Two smoked eye domes drop into a toy's face from inside. One part must press both into their seats, hold a 3 mm LED behind each, and keep the light of one out of the other. A thumb may press on either eye with 50 N.

Datum: neck axis at the collar's foot; x back, z up. The back of each eye is a flat ring, 24.1 to 30.4 mm across, centred at x −24.6, y ±21.5, z 53.2. It faces forward, 41° outward and 19° up. The face offers two screw bosses, 4.8 mm across, that end at x −13, y 0, z 47 and z 60, for 2.3 × 8 screws from behind. Eight wires of 0.8 mm come down at y −8, z 49 and need holding. Keep everything in front of x −5. 100,000 a year.

Each eye gets a light box: a tube that runs forward from the LED and is cut off square to the eye. Seen along x it is an ellipse, 9.8 by 13.8 mm in half axes. On the slanted eye that becomes nearly a circle, so it presses on the ring all round. The tubes draw straight along x in an injection mould. White ABS reflects the light inside.

A 1.4 mm plate bridges the boxes and takes the two screws. A thumb on one eye levers the frame about these screws against the other eye and bends the bridge with about 450 N mm. The plate alone, weakened by the screw holes, would see some 80 MPa and break. A rib 9 mm deep across its front brings that down to 450/41 = 11 MPa.

The LEDs sit in 3.1 mm holes with a collar round each. That is a loose fit, so they are glued in from behind. A fork with a 1.5 mm slot pinches the eight wires, two side by side.

CAD program (build123d, mm):

```python
"""Eye frame. Two light boxes that press the eyes into their seats"""

import math
from build123d import *

WALL = 1.8
THIN = 1.4
DRAFT = 1
LEAST_DRAFT = 0.8
PLAY = 0.1
CLEAR_D = 2.6
CORNER_R = 0.8
EYE_AT = (-26.3, 23, 54)
EYE_YAW = 41
EYE_PITCH = 19
EYE_DEPTH = 2.4
FRAME_X, FRAME_CUP, FRAME_SCREW_Z, LED_D = -13, (9.8, 13.8), (47, 60), 3
HARNESS_GRIP, HARNESS_GRIP_H = (-8, 49), 4.5  # a fork on the eye frame grips the face's eight wires
GRIP_SLOT = 1.5
SIDES = (1, -1)


def slope(degrees):
    return math.tan(math.radians(degrees))


def along_x(x, y=0, z=0, way=1):
    """A plane that looks along X; its own x is the product's y."""
    return Plane((x, y, z), (0, 1, 0), (way, 0, 0))


def rod(at, d, start, end, draft=0):
    """A round of diameter d at start, which widens by its draft toward end."""
    wide = d + 2 * abs(end - start) * slope(draft)
    low, high = (d, wide) if end > start else (wide, d)
    base = at.offset(min(start, end))
    return Solid.make_cone(low / 2, high / 2, abs(end - start), base) if draft else Solid.make_cylinder(d / 2, abs(end - start), base)


def block(at, size, start, end, draft=DRAFT, r=0):
    """A box with corner radius r, of the given size at start, which widens by its draft toward end."""
    with BuildPart() as part:
        for level, grown in ((start, 0), (end, abs(end - start) * slope(draft))):
            with BuildSketch(at.offset(level)):
                if r:
                    RectangleRounded(size[0] + 2 * grown, size[1] + 2 * grown, r + grown)
                else:
                    Rectangle(size[0] + 2 * grown, size[1] + 2 * grown)
        loft(ruled=True)
    return part.part


def cut(*tools):
    add(list(tools), mode=Mode.SUBTRACT)


def inside_corners(part, longer=0):
    """The sharp inside edges of part that are longer than that."""
    def is_corner(edge):
        middle = edge @ 0.5
        normals = [face.normal_at(middle) for face, edges in rims if edge in edges]
        return len(normals) == 2 and normals[0].get_angle(normals[1]) > 50 and part.is_inside(middle + (normals[0] - normals[1]).normalized() * 0.04)

    rims = [(face, set(face.edges())) for face in part.faces()]
    return part.edges().filter_by(lambda edge: edge.length > longer and is_corner(edge))


FRAME_SCREW_PLANES = [along_x(FRAME_X, 0, z) for z in FRAME_SCREW_Z]


def eye_plane(side):
    yaw, pitch = math.radians(EYE_YAW), math.radians(EYE_PITCH)
    look = Vector(-math.cos(yaw) * math.cos(pitch), side * math.sin(yaw) * math.cos(pitch), math.sin(pitch))
    return Plane((EYE_AT[0], side * EYE_AT[1], EYE_AT[2]), Vector(0, 0, 1).cross(look), look)


def led_plane(side):
    back = eye_plane(side).offset(-EYE_DEPTH).origin
    return along_x(FRAME_X + THIN, back.Y, back.Z, -1)


cups = []
for s in SIDES:
    look, led = eye_plane(s).z_dir, led_plane(s)
    mouth_plane = Plane(led.origin, (0, look.Y, look.Z), led.z_dir)
    with BuildPart() as cup:
        for inset, levels, mode in ((0, (0, 28), Mode.ADD), (WALL, (THIN, 29), Mode.SUBTRACT)):
            for level in levels:
                with BuildSketch(mouth_plane.offset(level)):
                    narrowed = inset + level * slope(LEAST_DRAFT) * (-1 if inset else 1)
                    Ellipse(FRAME_CUP[0] - narrowed, FRAME_CUP[1] - narrowed)
            loft(ruled=True, mode=mode)
        split(bisect_by=eye_plane(s).offset(-EYE_DEPTH), keep=Keep.BOTTOM)
        add(rod(led, LED_D + 2.6, 3, 0, DRAFT))
    cups.append(cup.part)
with BuildPart() as frame:
    with BuildSketch(along_x(FRAME_X)):
        with Locations((0, sum(FRAME_SCREW_Z) / 2)):
            RectangleRounded(2 * led_plane(1).origin.Y - 6, FRAME_SCREW_Z[1] - FRAME_SCREW_Z[0] + 7, 3)
    extrude(amount=THIN)
    add(block(along_x(FRAME_X, 0, sum(FRAME_SCREW_Z) / 2, -1), (24, THIN), 9, 0, LEAST_DRAFT))  # stiffens the bridge against a thumb on an eye
    add(cups)
    fillet(inside_corners(frame.part, 5), CORNER_R)
    y, z = HARNESS_GRIP
    add([block(along_x(FRAME_X + THIN, y + s * (GRIP_SLOT + THIN) / 2, z), (THIN - 0.1, 2.4), HARNESS_GRIP_H, 0, LEAST_DRAFT) for s in SIDES])
    cut(*[rod(led_plane(s), LED_D + PLAY, -1, 4) for s in SIDES], *[rod(p, CLEAR_D, -1, 3) for p in FRAME_SCREW_PLANES])

result = frame.part
```
